Two LEDs lie flat on a circuit board and must show as separate lamps in the plastic front of a plug-in unit. The front is 2 mm thick and has windows 2.8 mm wide and 1.4 high, one above the other, 13.9 and 21.9 mm above the board's top face; the LEDs shine upward in the same vertical plane, 8 and 15 mm behind the front's outer face, and are up to 1 mm high. The unit works indoors, puts no load on the guide and is built 20,000 times a year.

The light has to turn through a right angle. I mould both paths in clear polycarbonate and end each in a 45 degree face above its LED. Polycarbonate's critical angle is about 39 degrees, so that face reflects without a coating.

The lower window takes the nearer LED and the upper window the farther one, so the paths nest without crossing. The upright legs are 4.6 mm apart. They stop 1.6 mm above the board, which clears the LEDs.

Tips of 2.6 × 1.2 mm fill the windows with 0.1 mm all round and end flush with the front. Behind them a bar 1.6 mm thick joins the two paths and is bonded to the inside of the front. It lets a little light across, which I accept for having one part to handle. The whole guide is 2.6 mm thick, so a simple two-plate mould makes it.

The part in CadQuery (millimetres):

```python
"""Monitor light guide. Two light pipes, each with a 45 degree mirror above its LED.
The board's top face is at z = 5.6 and the front's outer face at y = -4; y runs back into the unit."""

import cadquery as cq

FACE_Y = -4
FACE_T = 2
LAMP = (2.8, 1.4)
MONITOR_LAMPS = [(19.5, 4), (27.5, 11)]  # z of the window, y of the LED
CARD_T = 1.6
MONITOR_Z = 4

back, x, foot, half = FACE_Y + FACE_T, (LAMP[0] - 0.2) / 2, MONITOR_Z + CARD_T + 1.6, 1.2
bottom, top = MONITOR_LAMPS[0][0] - 2.5, MONITOR_LAMPS[1][0] + 2.5

guide = (
    cq.Workplane("YZ")
    .center(back + 0.8, (bottom + top) / 2)
    .rect(1.6, top - bottom)
    .extrude(x, both=True)
)
for z, y in MONITOR_LAMPS:
    window = (
        cq.Workplane("YZ")
        .center(FACE_Y + FACE_T / 2, z)
        .rect(FACE_T, LAMP[1] - 0.2)
        .extrude(x, both=True)
    )
    pipe = (
        cq.Workplane("YZ")
        .polyline([
            (back, z - half), (y - half - 1, z - half), (y - half, z - half - 1), (y - half, foot), (y + half, foot),
            (y + half, z - half), (y - half, z + half), (back, z + half),
        ])
        .close()
        .extrude(x, both=True)
    )
    guide = guide.union(window).union(pipe)

result = guide
```
